We need the stiff outer shell of a powered partial hand, 200 a year, each to the wearer's scan. It joins the finger plate to a soft socket. Datum: the socket's cuff on the limb's axis; x to the thumb, y out of the back, z to the fingers.

- Finger plate: stepped, 3.5 mm thick, x −47.5 to 25.5, y 7.5 to 24, underside at z 121, 124, 116 and 105 from index to little. Three M3 screws come from below at x 17, −3.6 and −21, y 11.5.
- Socket: ends at z 112; a zip up the palm to z 58, with a flap that swings open on the thumb side; three M4 anchors, with 5.4 mm barrels and 10 mm shoulders, at about (−16, −26, 48), (−16, 32, 45) and (46, 9, 47).
- Wrist bellows and collar, 34 mm wide, on the back up to z 47; M4 collar screw at (19.5, 33, 54.5).
- Four motor leads come down at about x 23, 2.5, −15 and −33, y 6, 9, 10 and 10, from index to little, and run back between shell and socket.
- Two electrode boards on the back of the socket, each with a trimmer that a screwdriver reaches through the shell, at about (40, 19, 86) and (−12, 36, 66).
- The thumb, rooted between z 40 and 110, moves freely.

Load: 200 N across the fingers, 50 mm beyond the plate. Sweat and knocks.

Every shell follows a different limb, so a tool would serve once. I print it in PA12, standing on its cuff, and lacquer it with the plate's seat masked.

The wall is 2 mm. The load pries at the plate with 200 N × 50 mm = 10 N m, so the plate is bonded into a stepped seat with 0.2 mm play, over a deck 3 mm thick that the three screws clamp. Under the back wall, solid fillers reach down to the socket and press on it directly; the motor leads pass between them.

Each anchor gets a 5.8 mm hole, a flat 10 mm seat inside for its shoulder and a sunk seat outside for the screw head.

On the back the edge is cut away round the bellows, 39 mm wide at the collar and wider toward the cuff, so the wrist can bend back. A large window frees the thumb, and the folded socket goes in through it. The rim rises beside the little finger's knuckle as a guard.

CAD program (FreeCAD, mm):

```python
"""Shell."""

import math
import FreeCAD as App
import Part
from FreeCAD import Vector

WRIST_TWIST = -20  # wrist and bellows against the row of knuckles
FINGERS = {
    "index": ((18, 6, 135.3), 3, 48, "Long", "Short"),
    "middle": ((-3.6, 9, 138), 0, 29, "Long", "Short"),
    "ring": ((-21.6, 10, 130), -1.5, 33, "Short", "Long"),
    "little": ((-39.7, 10, 119.4), -3.5, 29, "Short", "Short"),
}
PRINT_PLAY = 0.2
BASE_WIDTH = 17
BASE_UNDER = -10.6
BACK_CENTRE = 12.3
LEAD_HOLE = (6.1, 0.15)
LEAD_HOLE_D = 2.1
PLATE_WIDTH, PLATE_LEFT, PLATE_FRONT, PLATE_BACK, PLATE_THICK, DECK = 73, -47.5, 7.5, 24, 3.5, 3
PLATE_CORNER = 2.1
DECK_SCREW_Y, DECK_SCREWS = 11.5, ("index", "middle", "ring")
SOCKET_ROWS = [  # on the limb, with the zip shut
    (-14, -31, 37, -29, 28, -0.5, 2.2, 2.2, -20, 0, 0),
    (5, -32, 38, -29, 28, -0.5, 2.2, 2.2, -20, 0, 0),
    (21, -31, 39, -28, 26.5, -1, 2.2, 2.2, -20, 0, 0),
    (31, -30.5, 41, -28, 26, -1, 2.2, 2.2, -20, 0, 0),
    (42, -34.5, 47, -28, 25, -1.5, 2.2, 2.2, -20, 0, 0),
    (53, -38.5, 54.5, -27, 24, -1.5, 2.2, 2.2, -20, 0, 0),
    (66, -41.5, 63, -24, 24, 0, 2.2, 2.2, -20, 0, 0),
    (78, -43, 65, -19.5, 23.5, 2, 2.2, 2.2, -19.5, 1.5, 0),
    (90, -42, 58, -13, 22.5, 4.5, 2.2, 2.2, -18.5, 3, 0),
    (97, -35, 52, -8.5, 21.5, 6.5, 2.2, 2.2, -18.5, 3.5, 0),
    (103, -22, 46.5, -3, 20.5, 8.5, 2.2, 2.2, -19, 2.5, 0),
    (108, -6, 41, 1.5, 19, 10, 2.2, 2.2, -19.5, 1, 0),
    (111, 6.5, 36.5, 5, 17, 11, 2.2, 2.2, -20, 0, 0),
    (112.5, 15, 30.5, 8, 14, 11, 2.2, 2.2, -20, 0, 0),
]
SHELL_ROWS = [
    (26, -31, 45, -30.5, 28.5, -1, 2.2, 2.2, -20, 0, 6),
    (31, -33.5, 46.5, -30.5, 28.5, -1, 2.2, 2.2, -20, 0, 7),
    (42, -39.5, 51, -31, 30, -1.5, 2.2, 2.4, -20, 0, 10),
    (53, -43, 57.5, -30, 32, -1.5, 2.2, 2.6, -20, 0, 8.2),
    (66, -46, 64, -27, 33, 0, 2.1, 2.6, -20, 0, 5.2),
    (78, -48, 64, -22.5, 32.5, 2, 2.1, 2.6, -19.5, 1.5, 3),
    (90, -50, 57, -17, 31.5, 5, 2.5, 2.5, -18, 4.5, 1),
    (100, -52, 48, -12, 30, 9, 3.9, 2.7, -15, 6.5, 0),
    (108, -53, 40, -8.5, 29, 13, 5.1, 3.4, -11.5, 7.5, 0),
    (116, -52.5, 33, -4, 29.5, 15, 5.5, 4.4, -8, 6, 0),
    (124, -52.5, 28, -0.5, 30.5, 15, 6.2, 5, -5, 3, 0),
    (135, -52, 24, 4, 31, 15, 7, 4, -2, 1, 0),
]
SOCKET_LEVELS = [-14, -10, -3, 5, 13, 21, 29, 37, 45, 53, 60, 67, 74, 81, 87, 92, 96, 100, 103, 106, 108.5]
SHELL_LEVELS = [26, 29, 34, 41, 48, 55, 62, 69, 76, 83, 90, 97, 103, 109, 115, 121, 127, 133, 135]
RING = range(0, 360, 9)
SOCKET_WALL, SHELL_WALL, SHELL_START = 2.5, 2, 31
SHELL_WINDOW_TWIST = -60
SHELL_WINDOW = [(10, 30), (21, 33), (27.5, 39), (30.5, 51), (27, 70), (22, 84), (17.5, 99), (17, 108), (20, 113.5), (28, 115.5), (45, 116)]
HUMP_X, HUMP_FLAT, HUMP_FOOT = 7, 14, 32
SCALLOP, SCALLOP_FLARE, SCALLOP_R = 39, 68, 4  # the shell is cut back round the bellows, so that the wrist can bend back
GUARD_FRONT, GUARD_TOP = -2, 13
FILLERS = [*((x0, x1, 102, 114, -12, 6) for x0, x1 in ((-30, -14), (-5, 8), (17, 30))), (35, 62, 43, 100, -35, -20)]
ANCHORS = [(48.5, 255), (45, 130), (47, 48)]  # height, angle from the thumb side toward the back
ANCHOR_SHOULDER_D = 10
ANCHOR_BARREL = 5.4
SCREW_SINK = 0.2
ELECTRODES = [(77, 64), (75, 130)]
TRIMMER_AT = (9.2, -5)
TRIMMER_HOLE = 3
ZIP_ROWS = [(-16, 259, 54), (5, 273, 40), (21, 281, 29), (37, 291, 18), (45, 296, 10), (56, 302, 0), (63, 305, 0)]
ZIP_CHAIN, FLAP_ROOT = 7, 395  # the degrees of girth that the shut chain fills, 4 mm; the angle at which the flap leaves the limb
BAND_AT = (HUMP_X, 29, -10)
BELLOWS_START, BELLOWS_CUFF, BELLOWS_FOLDS, BELLOWS_PITCH = 11, 3.5, 8, 4.25
COLLAR_START = BELLOWS_START + 2 * BELLOWS_CUFF + BELLOWS_FOLDS * BELLOWS_PITCH
COLLAR_END = COLLAR_START + 5
COLLAR_SCREW_Y = COLLAR_END + 7.5
NECK_TOP = 8.9


def pos(x, y, z):
    return App.Placement(Vector(x, y, z), App.Rotation())


def rot(axis, angle):
    return App.Placement(Vector(), App.Rotation(Vector(*axis), angle))


def frame(origin, x_dir, z_dir):
    return App.Placement(origin, App.Rotation(x_dir, z_dir.cross(x_dir), z_dir, "ZXY"))


BACK = rot((0, 0, 1), WRIST_TWIST) * frame(Vector(*BAND_AT), Vector(-1, 0, 0), Vector(0, 1, 0))


def put(place, shape):
    return shape.transformed(place.toMatrix())


def turned(vector, angle):
    """The vector, turned about the z axis."""
    return App.Rotation(Vector(0, 0, 1), angle).multVec(vector)


def knuckle(finger):
    centre, splay, *_ = FINGERS[finger]
    return pos(*centre) * rot((0, 1, 0), splay)


def point(place, *at):
    return tuple(place.multVec(Vector(*at)))


def brick(x0, x1, y0, y1, z0, z1):
    return Part.makeBox(abs(x1 - x0), y1 - y0, z1 - z0, Vector(min(x0, x1), y0, z0))


def post(d, z0, z1, x=0, y=0):
    return Part.makeCylinder(d / 2, z1 - z0, Vector(x, y, z0))


def outline(points, radius, corners):
    """A flat face with straight sides; the corners with these indices are rounded."""
    spans = []
    for k, here in enumerate(points):
        if k not in corners:
            spans.append([here])
            continue
        before = (points[k - 1] - here).normalize()
        after = (points[(k + 1) % len(points)] - here).normalize()
        half = before.getAngle(after) / 2
        run = radius / math.tan(half)
        inward = (before + after).normalize()
        spans.append([here + before * run, here + inward * (radius / math.sin(half) - radius), here + after * run])
    edges = []
    for k, span in enumerate(spans):
        edges.append(Part.makeLine(spans[k - 1][-1], span[0]))
        if len(span) == 3:
            edges.append(Part.Arc(*span).toShape())
    return Part.Face(Part.Wire(edges))


def spline(points, start, end):
    """A cubic spline through points at the parameters 0, 1, 2 and so on, with these derivatives at its ends."""
    last = len(points) - 1
    ways, shares = [start], [0]
    for k in range(1, last):
        share = 1 / (4 - shares[-1])
        ways.append(((points[k + 1] - points[k - 1]) * 3 - ways[-1]) * share)
        shares.append(share)
    ways.append(end)
    for k in range(last - 1, 0, -1):
        ways[k] = ways[k] - ways[k + 1] * shares[k]
    third = 1 / 3
    poles = [points[0], points[0] + start * third]
    for k in range(1, last):
        poles.append((points[k] + ways[k] * third) * 2 - (points[k + 1] - ways[k + 1] * third))
    poles += [points[last] - end * third, points[last]]
    curve = Part.BSplineCurve()
    curve.buildFromPolesMultsKnots(poles, [4] + [1] * (last - 1) + [4], [float(k) for k in range(last + 1)], False, 3)
    return curve.toShape()


def skin(rings):
    """A smooth solid through rings of points."""
    count = len(rings[0]) // 4

    def quarter(ring, start):
        ring = ring[start:] + ring[:start]
        ways = [((ring[k + 1] - ring[k - 1]) * 8 - ring[k + 2] + ring[k - 2]) * (1 / 12) for k in (0, count)]
        return spline(ring[:count + 1], *ways)

    wires = [Part.Wire([quarter(ring, k * count) for k in range(4)]) for ring in rings]
    return Part.makeLoft(wires, True, False, False, 8)


def oval(angle, fullness):
    """A point of the unit oval; fullness 2 is a circle, 6 nearly a square."""
    c, s = math.cos(math.radians(angle)), math.sin(math.radians(angle))
    size = (abs(c) ** fullness + abs(s) ** fullness) ** (-1 / fullness)
    return size * c, size * s


def row_at(rows, z):
    """The sizes at height z, on curves through the rows that never overshoot."""
    def rate(k, i):
        k = min(max(k, 0), len(rows) - 2)
        return (rows[k + 1][i] - rows[k][i]) / (rows[k + 1][0] - rows[k][0])

    def slope(k, i):
        before, after = rate(k - 1, i), rate(k, i)
        return 2 * before * after / (before + after) if before * after > 0 else 0

    z = min(max(z, rows[0][0]), rows[-1][0])
    k = min(sum(row[0] <= z for row in rows), len(rows) - 1) - 1
    step = rows[k + 1][0] - rows[k][0]
    t = (z - rows[k][0]) / step
    return [
        (1 - t) ** 2 * ((1 + 2 * t) * rows[k][i] + t * step * slope(k, i)) + t * t * ((3 - 2 * t) * rows[k + 1][i] + (t - 1) * step * slope(k + 1, i))
        for i in range(1, len(rows[0]))
    ]


def limb_ring(rows, z, angles, wall=0):
    """Points round the socket or shell at height z, that far under the surface."""
    *_, mid, palm_full, back_full, twist, hollow, hump = row_at(rows, z)
    near = [(row_at(rows, z + wall * math.sin(k / 5)), wall * math.cos(k / 5)) for k in range(-7, 8)]
    x0, y0 = (max(row[i] + reach for row, reach in near) for i in (0, 2))
    x1, y1 = (min(row[i] - reach for row, reach in near) for i in (1, 3))
    ring = []
    for angle in angles:
        back = angle % 360 < 180
        c, s = oval(angle, back_full if back else palm_full)
        x = (x0 + x1) / 2 + (x1 - x0) / 2 * c
        y = mid + s * (y1 - mid if back else mid - y0 - hollow * (1 - c * c))
        if back:
            t = min(max((HUMP_FOOT - wall / 2 - abs(x - HUMP_X)) / (HUMP_FOOT - HUMP_FLAT), 0), 1)
            y += (y1 + hump - y) * t * t * (3 - 2 * t) * min(hump / 6, 1)
        ring.append(turned(Vector(x, y, z), twist))
    return ring


def limb(rows, levels, wall=0):
    return skin([limb_ring(rows, z, RING, wall) for z in levels])


def flap(z, share, steps=8):
    """A point of the open flap, that share of the way from its root to the zip. It keeps its length, so that it shuts round the limb without stretching."""
    palm, gape = row_at(ZIP_ROWS, z)
    angles = [FLAP_ROOT + (palm + ZIP_CHAIN - FLAP_ROOT) * share * k / steps for k in range(steps + 1)]
    middle = limb_ring(SOCKET_ROWS, z, angles, SOCKET_WALL / 2)
    spot = middle[0]
    for k, (a, b) in enumerate(zip(middle, middle[1:])):
        spot = spot + turned(b - a, gape * share * (k + 0.5) / steps)
    return spot + turned(limb_ring(SOCKET_ROWS, z, angles[-1:])[0] - middle[-1], gape * share)


def open_ring(z):
    """Points round the socket with its flap open; a curve bridges the gap."""
    palm, gape = row_at(ZIP_ROWS, z)
    ring, thumb = limb_ring(SOCKET_ROWS, z, RING), palm + ZIP_CHAIN + gape
    if gape:
        (before, start), end = limb_ring(SOCKET_ROWS, z, (palm - 1, palm)), flap(z, 1)
        bridge = Part.BSplineCurve()
        bridge.interpolate(Points=[start, end], InitialTangent=start - before, FinalTangent=flap(z, 0.99) - end)
        length = bridge.length()
        for k, angle in enumerate(palm + (angle - palm) % 360 for angle in RING):
            if angle < thumb:
                along = length * (angle - palm) / (thumb - palm)
                ring[k] = bridge.value(bridge.parameterAtDistance(along, bridge.FirstParameter))
            elif angle < FLAP_ROOT:
                ring[k] = flap(z, (FLAP_ROOT - angle) / (FLAP_ROOT - thumb))
    return ring


def seat(rows, z, angle):
    """A frame on the surface: z points out of it, x along the arm."""
    before, here, after = limb_ring(rows, z, (angle - 2, angle, angle + 2))
    along = limb_ring(rows, z + 2, [angle])[0] - limb_ring(rows, z - 2, [angle])[0]
    return frame(here, along, (after - before).cross(along))


def screw_seats():
    return [seat(SHELL_ROWS, *at) * pos(0, 0, -SCREW_SINK) for at in ANCHORS] + [BACK * pos(0, COLLAR_SCREW_Y, NECK_TOP + SHELL_WALL)]


def electrode_seats():
    """Each with its leads toward the middle of the hand."""
    return [seat(SOCKET_ROWS, *at) * rot((0, 0, 1), 180 * k) for k, at in enumerate(ELECTRODES)]


def knuckle_plan(width, front, centre=BACK_CENTRE, z=0):
    """Square toward the palm, round toward the back."""
    left, right = Vector(-width / 2, centre, z), Vector(width / 2, centre, z)
    sides = Part.makePolygon([left, Vector(-width / 2, front, z), Vector(width / 2, front, z), right])
    arc = Part.Arc(right, Vector(0, centre + width / 2, z), left).toShape()
    return Part.Face(Part.Wire([*sides.Edges, arc]))


def stair(depth, left, right):
    """(x, z) corners of the stepped line that lies so far under the four bases."""
    def tread(finger, x):
        x0, _, z0 = point(knuckle(finger), 0, 0, BASE_UNDER - depth)
        return x, z0 - (x - x0) * math.tan(math.radians(FINGERS[finger][1]))

    corners = [tread("little", left)]
    for before, after, higher, side, ramp in (("little", "ring", "ring", -1, 0), ("ring", "middle", "middle", -1, 0), ("middle", "index", "middle", 1, 2)):
        x = point(knuckle(higher), side * (BASE_WIDTH / 2 - 0.8 - depth), 0, BASE_UNDER)[0]
        corners += [tread(before, x), tread(after, x + ramp)]
    return corners + [tread("index", right)]


def above_stair(depth, left, right, front=-40, back=60):
    corners = [*stair(depth, left, right), (right, 160), (left, 160)]
    points = [Vector(x, front, z) for x, z in corners]
    return Part.Face(Part.makePolygon([*points, points[0]])).extrude(Vector(0, back - front, 0))


def plate_outline(y):
    ends = PLATE_LEFT, PLATE_LEFT + PLATE_WIDTH
    top, under = stair(0, *ends), stair(PLATE_THICK, *ends)
    return outline([Vector(x, y, z) for x, z in [*under, *top[::-1]]], PLATE_CORNER, (2, 4, 5, 9, 12, 14))


def deck_screw(finger):
    return knuckle(finger) * pos(0, DECK_SCREW_Y - FINGERS[finger][0][1], BASE_UNDER - PLATE_THICK - DECK) * rot((1, 0, 0), 180)


def socket_skin():
    top = SOCKET_ROWS[-1][0]
    return skin([open_ring(z) for z in [*SOCKET_LEVELS, top - 2, top - 0.8, top]])


room = limb(SHELL_ROWS, SHELL_LEVELS[:-2], SHELL_WALL)
room = room.cut(above_stair(PLATE_THICK + DECK, -70, 70))
socket = socket_skin()
room = room.cut([put(BACK, brick(*filler)).cut(socket) for filler in FILLERS])

flank = [(GUARD_FRONT, -12), (26, -12), (18, -2), (15, GUARD_TOP), (GUARD_FRONT, GUARD_TOP)]
guard = outline([Vector(-3, y, z) for y, z in flank], 4, (3, 4)).extrude(Vector(-15, 0, 0))
guard = guard.cut(knuckle_plan(BASE_WIDTH + 0.4, -10, BACK_CENTRE + 0.8, -20).extrude(Vector(0, 0, 40)))

shell = limb(SHELL_ROWS, SHELL_LEVELS)
shell = shell.cut(above_stair(0, -70, 70).cut(put(knuckle("little"), guard)))
shell = shell.cut(above_stair(PLATE_THICK, PLATE_LEFT - PRINT_PLAY, PLATE_LEFT + PLATE_WIDTH + PRINT_PLAY, PLATE_FRONT - PRINT_PLAY, PLATE_BACK + PRINT_PLAY))
shell = shell.cut(plate_outline(PLATE_FRONT - PRINT_PLAY).extrude(Vector(0, PLATE_BACK - PLATE_FRONT + 2 * PRINT_PLAY, 0)))

curve = Part.BSplineCurve()
curve.interpolate([Vector(x, -80, z) for x, z in SHELL_WINDOW])
sides = [SHELL_WINDOW[-1], (90, SHELL_WINDOW[-1][1]), (90, 20), (SHELL_WINDOW[0][0], 20), SHELL_WINDOW[0]]
sides = Part.makePolygon([Vector(x, -80, z) for x, z in sides])
window = Part.Face(Part.Wire([curve.toShape(), *sides.Edges])).extrude(Vector(0, 160, 0))
shell = shell.cut(put(rot((0, 0, 1), SHELL_WINDOW_TWIST), window))
shell = shell.cut(brick(-80, 80, -80, 80, 0, SHELL_START))

scallop = [(-SCALLOP_FLARE / 2, 0), (SCALLOP_FLARE / 2, 0), (SCALLOP / 2, COLLAR_END), (-SCALLOP / 2, COLLAR_END)]
scallop = outline([Vector(x, y, -BAND_AT[1]) for x, y in scallop], SCALLOP_R, (2, 3)).extrude(Vector(0, 0, 2 * BAND_AT[1]))
shell = shell.cut(put(BACK, scallop))
shell = shell.cut(room)
shell = shell.cut([put(place, post(TRIMMER_HOLE, 0, 20, *TRIMMER_AT)) for place in electrode_seats()])

for place, through in zip(screw_seats(), [ANCHOR_BARREL] * len(ANCHORS) + [4]):
    shell = shell.fuse(put(place, post(ANCHOR_SHOULDER_D, -SHELL_WALL, -1)))
    holes = [post(8.2, 0, 2), post(ANCHOR_SHOULDER_D + 0.6, -SHELL_WALL - 2, -SHELL_WALL), post(through + 2 * PRINT_PLAY, -4, 1)]
    shell = shell.cut([put(place, hole) for hole in holes])
for finger in FINGERS:
    shell = shell.cut(put(knuckle(finger), post(LEAD_HOLE_D + 0.6, BASE_UNDER - 10, 0, *LEAD_HOLE)))
shell = shell.cut([put(deck_screw(finger), hole) for finger in DECK_SCREWS for hole in (post(3.4, -DECK - 1, 1), post(6.4, 0, 12))])

result = shell.removeSplitter()
Part.show(result)
```
